In a spin rinse dryer the bowl, with its motor and rotor, hangs on a frame by its back. This part joins the two.

- Datum: the bowl's axis, on the flat rear face of the bowl's back.
- That face has four blind M6 threads: 100 mm to each side and 40 mm below the axis, and 60 mm to each side and 105 mm below.
- The motor's flange, 140 mm across and centred on the axis, is screwed to the same face. The motor must come out to the rear with the frame in place.
- Two upright frame sides, 4.76 mm thick, stand 230.5 mm apart inside. Their top edges are 20 mm below the axis. Each has a slot 6.55 mm wide, from 95.9 to 118.1 mm below the axis.
- Load: 28 kg, plus 290 N turning with the rotor if it is run empty. Take both as acting 135 mm ahead of the face.
- Surroundings: damp, wiped daily.
- Quantity: 150 a year.

The load tips the bowl forward, so the upper screws are what matters. The force is 28 x 9.81 + 290 = 565 N, and the moment 565 x 0.135 = 76 N m.

- **Height:** the plate reaches from 20 to 132 mm below the axis. The bowl pivots on the lower edge, 92 mm under the upper screws, which gives 76 / 0.092 / 2 = 413 N on each. That is light for M6.
- **Thickness, 6.35 mm:** each upper screw is 15 mm from a frame side. 413 N x 15 mm over about 30 mm of width bends the plate with 31 MPa; 304 yields near 205.
- **Opening:** a 73 mm radius about the axis, open at the top, clears the motor's flange by 3 mm, so the motor passes out to the rear.
- **Tenons:** 22 mm high and flush with the sides' outer faces, they set the plate's height and angle before welding.

It is laser cut from 304 plate and needs no bending or machining.

The part in build123d (millimetres):

```python
"""Saddle."""

from build123d import *

PLATE = 4.76  # 3/16 in plate
HEAVY = 6.35  # 1/4 in plate
CLEAR = {3: 3.4, 4: 4.5, 5: 5.5, 6: 6.6, 8: 9}  # clearance holes
Z = Vector(0, 0, 1)
SHIELD_D = 140
FRAME_W = 240
FRAME_IN = FRAME_W - 2 * PLATE
FRAME_HIGH_V = -20
SADDLE_BOLTS = [(s * x, y) for s in (-1, 1) for x, y in ((100, -40), (60, -105))]
SADDLE_TENON = (-118, -96)
SADDLE_HOLE = SHIELD_D + 6
LOW = (Align.CENTER, Align.CENTER, Align.MIN)
CORNER = (Align.MIN,) * 3


def aim(at, way, x=None):
    return Plane(origin=at, x_dir=x, z_dir=way).location


def at_z(z, points):
    return [(x, y, z) for x, y in points]


def drill(d, depth, mouths, way=-Z):
    with Locations(*[aim(p, way) for p in mouths]):
        Cylinder(d / 2, depth, align=LOW, mode=Mode.SUBTRACT)


def block(x0, x1, y0, y1, z0, z1, mode=Mode.ADD):
    with Locations((x0, y0, z0)):
        Box(x1 - x0, y1 - y0, z1 - z0, align=CORNER, mode=mode)


with BuildPart() as part:
    block(-FRAME_IN / 2, FRAME_IN / 2, -132, FRAME_HIGH_V, 0, HEAVY)
    block(-FRAME_W / 2, FRAME_W / 2, *SADDLE_TENON, 0, HEAVY)
    drill(SADDLE_HOLE, HEAVY, [(0, 0, HEAVY)])
    drill(CLEAR[6], HEAVY, at_z(HEAVY, SADDLE_BOLTS))

result = part.part
```
